This piece closes the top of a cleaning robot's plastic body and carries its controls. Crews fill and rinse tanks through it, and spilt water must never reach the electrics below.

Positions are x toward the tail and y across, from a zero point on the middle line of the rim's plane, which falls 2.7 degrees toward the front. The rim's outside runs from x = −213 to 287 and is 416 wide; its flat land lies 13 to 34 mm in from that edge. M5 inserts sit in it at about (141, ±164) and (−132, ±138). Through the lid come a tank neck, 120 long by 190 wide with round ends, at x = 121, and a 60 mm rubber filler neck at (−21, 98). It holds a beacon at (−92, 0), a stop button at (30, 100) and a key switch at (27, −109), all for 22 mm holes, and a screen at (6, 0) with a 70 × 108 body and an 80 × 118 bezel. A push-in drain needs a 20 mm hole. Cables start 25 mm below the rim. 200 a year.

Spilt water decides the shape: the lid is a dish, not a flat cover. Its floor lies 15 mm below the flat edge, above the cables. As the rim falls toward the front, water gathers there, so the 20 mm drain hole is at x = −139.

At 200 a year, 4 mm ABS sheet is vacuum formed into a sunk tool, then routed and drilled. The dish's side is a soft S-curve, no steeper than 65 degrees, so the sheet doesn't thin sharply and leaves the tool easily.

The outer edge lies 15 mm inside the rim's edge and covers nearly all of the land. Four countersunk holes hold M5 screws flush. A plain edge wouldn't seal: at the tail the land falls toward the opening, so water on the rim would creep under the lid and drip inside. A groove 1 mm deep is therefore routed round the underside, inside the screws, 29 to 33.5 mm in from the rim's edge, and a strip of soft closed-cell foam, 4 mm wide and 2 mm thick, is stuck into it. The land squeezes the foam to half its thickness. Without the groove, the foam would hold the lid off the land, and the edge would bow up between the screws. The strip's ends meet at the front, where the land falls outward. The screws stand outside this ring in inserts that are open below, so their threads must be set in soft sealant, enough to cover the insert's rim too, fresh each time the lid has been off.

The tank neck gets 4 mm of room all round, as moulded and formed parts both scatter; a separate collar has to close that gap. The screen's window is 70 × 108 mm, which leaves 5 mm under its bezel for a bead of glue. The controls stand on the dish's flat floor, where their gaskets seal.

The part in CadQuery (millimetres):

```python
"""Top lid."""

import cadquery as cq
from math import cos, radians, sin, tan


def both(points):
    """The points and their mirror images across the middle."""
    return [(x, side * y) for side in SIDES for x, y in points]


CLEAR = {3: 3.4, 4: 4.5, 5: 5.5, 6: 6.6, 8: 9, 10: 11}
SIDES = (-1, 1)
BODY_ROWS = [(20, -399, 206, -55, 238), (170, -376, 206, -50, 238), (320, -348, 208, -42, 235), (500, -314, 211, -32, 230),
             (700, -275, 219, -20, 222), (865, -241, 232, -8, 214), (1040, -201, 250, 5, 206)]
NOSE_FULL, TAIL_FULL = 2.15, 2.3  # 2 is an ellipse, more is squarer
HANDLE_OUT, HANDLE_Z = 42, 955  # the rim flares into a handle at the back
CREASE = 119  # so many degrees from the tail
BROW_STEP = (912, 900)  # a step under the rim
RIM_Z = 1006
RIM_TILT = 2.7
RIM_R = 13
TOP = cq.Plane(
    origin=(0, 0, RIM_Z),
    xDir=(cos(radians(RIM_TILT)), 0, sin(radians(RIM_TILT))),
    normal=(-sin(radians(RIM_TILT)), 0, cos(radians(RIM_TILT))),
)
SPOKES = [*range(0, 100, 12), 105, CREASE - 7, CREASE - 3, CREASE, CREASE + 3, CREASE + 7, 133, 142, 153, 166, 180]
LID_INSET, OPENING_INSET, LID_T, LID_DEEP = 15, 34, 4, 15
LID_SCREW_SPOKES, LID_SCREW_INSET, LID_SINK = (60, 133), 24, 11.4
SEAL_INSETS, SEAL_SUNK = (29, 33.5), 1  # the groove under the edge, for a foam strip 4 wide and 2 thick
BEACON, STOP, SCREEN, KEY_SWITCH = (-92, 0), (30, 100), (6, 0), (27, -109)
LID_DRAIN = (-139, 0)
FILLER_D, NECK_GAP = 60, 4  # the hole for the filler neck; the room round the tank's neck
SCREEN_SIZE, PANEL_HOLE = (80, 118), 22
TANK_TOP = 940
OUTLET_D = 20
NECK_X = 121.5
NECK = (120, 190)
CLEAN_FILLER = (-21, 98)
FILLER_HIGH = 54


def between(rows, z):
    """The row at height z, on smooth curves through the given rows."""
    k = min(max(sum(r[0] <= z for r in rows) - 1, 0), len(rows) - 2)
    before, a, b, after = rows[max(k - 1, 0)], rows[k], rows[k + 1], rows[min(k + 2, len(rows) - 1)]
    h = b[0] - a[0]
    t = (z - a[0]) / h
    return [(1 + 2 * t) * (1 - t) ** 2 * a[i] + t * t * (3 - 2 * t) * b[i] + t * (1 - t) ** 2 * h * (b[i] - before[i]) / (b[0] - before[0])
            + t * t * (t - 1) * h * (after[i] - a[i]) / (after[0] - a[0]) for i in range(1, len(a))]


def ramp(value, start, end):
    t = min(max((value - start) / (end - start), 0), 1)
    return t * t * (3 - 2 * t)


def skin_point(spoke, z):
    """The body's skin at the rim, so many degrees from the tail, with the handle."""
    nose, tail, widest, half = between(BODY_ROWS, z)
    tail += HANDLE_OUT * ramp(z, HANDLE_Z - 55, HANDLE_Z + 12)
    c, s = cos(radians(spoke)), sin(radians(spoke))
    long, full = (tail - widest, TAIL_FULL) if c > 0 else (widest - nose, NOSE_FULL)
    reach = (abs(c) ** full + abs(s) ** full) ** (-1 / full)
    x = widest + long * reach * c
    return cq.Vector(x, half * reach * s, z + x * tan(radians(RIM_TILT)) * ramp(z, BROW_STEP[0], RIM_Z - RIM_R))


def level(z):
    """Half a section, tail to nose, as points with their outward normals."""
    return [(skin_point(t, z), (skin_point(t + 0.5, z) - skin_point(t - 0.5, z)).cross(skin_point(t, z + 1) - skin_point(t, z - 1)).normalized()) for t in SPOKES]


def rim_points(inset, high=0.0):
    """Half the rim's outline, tail to nose, so far inside the skin, in the plane of the top."""
    up = TOP.zDir
    row = [(p, (n - up * n.dot(up)).normalized()) for p, n in level(RIM_Z - RIM_R)]
    return [TOP.toLocalCoords(p - out * inset + up * (RIM_R + high)) for p, out in row]


def top_outline(inset, high=0.0):
    """The rim's closed outline, so far inside the skin, in the plane of the top."""
    half = rim_points(inset, high)
    points = [*half, *(cq.Vector(p.x, -p.y, p.z) for p in half[-2:0:-1])]
    parameters = [*SPOKES, *(360 - t for t in SPOKES[-2::-1])]
    return cq.Wire.assembleEdges([cq.Edge.makeSpline(points, periodic=True, parameters=parameters)])


def lid_screws():
    rim = dict(zip(SPOKES, rim_points(LID_SCREW_INSET)))
    return both([(rim[spoke].x, rim[spoke].y) for spoke in LID_SCREW_SPOKES])


def lid_dish(up):
    """The sunk middle of the lid, down to its underside, or to the face so far above it."""
    fall, radius = 65, LID_DEEP / 2 / (1 - cos(radians(65)))
    c, s = (lambda a: cos(radians(a))), (lambda a: sin(radians(a)))
    start, turns = OPENING_INSET + 0.5, (0, 13, 26, 39, 52, fall)
    rows = [(start + (radius + up) * s(a), (radius + up) * c(a) - radius) for a in turns]
    rows += [(start + 2 * radius * s(fall) - (radius - up) * s(a), radius - LID_DEEP - (radius - up) * c(a)) for a in turns[-2::-1]]
    return cq.Solid.makeLoft([top_outline(inset, high) for inset, high in rows], True)


def lid_holes():
    """(what it is for, diameter, place)."""
    filler = TOP.toLocalCoords(cq.Vector(*CLEAN_FILLER, TANK_TOP + FILLER_HIGH))
    return [("beacon", PANEL_HOLE, BEACON), ("stop button", PANEL_HOLE, STOP), ("key switch", PANEL_HOLE, KEY_SWITCH), ("filler", FILLER_D, (filler.x, filler.y)),
            ("drain", OUTLET_D, LID_DRAIN)]


def neck_in_lid():
    """Where the neck passes the lid's floor, in the plane of the top."""
    sunk = LID_T - LID_DEEP
    return (NECK_X / cos(radians(RIM_TILT)) + sunk * tan(radians(RIM_TILT)), 0, sunk)


def seal_groove():
    """The foam's room in the underside, between the screws and the opening."""
    outer, inner = (top_outline(inset, -1) for inset in SEAL_INSETS)
    return cq.Solid.extrudeLinear(outer, [inner], cq.Vector(0, 0, 1 + SEAL_SUNK))


plate = cq.Solid.makeLoft([top_outline(LID_INSET), top_outline(LID_INSET, LID_T)], True)
screen_window = (
    cq.Workplane("XY")
    .box(SCREEN_SIZE[0] - 10, SCREEN_SIZE[1] - 10, 60)
    .edges("|Z")
    .fillet(6)
    .translate((*SCREEN, 0))
)
neck = (
    cq.Workplane("XY", origin=neck_in_lid())
    .slot2D(NECK[1] + 2 * NECK_GAP, NECK[0] + 2 * NECK_GAP, 90)
    .extrude(30, both=True)
)

lid = (
    cq.Workplane(obj=plate)
    .union(lid_dish(0))
    .cut(lid_dish(LID_T))
    .cut(seal_groove())
    .cut(screen_window)
    .cut(neck)
)
for _, d, at in lid_holes():
    lid = lid.cut(cq.Workplane("XY", origin=(*at, 0)).circle(d / 2).extrude(30, both=True))

# the screws' heads sink in from LID_T, a hair under the top face
screw_plane = cq.Workplane("XY", origin=(0, 0, LID_T))
lid = lid.cut(screw_plane.pushPoints(lid_screws()).circle(LID_SINK / 2).extrude(10))
lid = (
    lid.copyWorkplane(cq.Workplane("XY", origin=(0, 0, LID_T)))
    .pushPoints(lid_screws())
    .cskHole(CLEAR[5], LID_SINK, 90)
)

result = lid
```
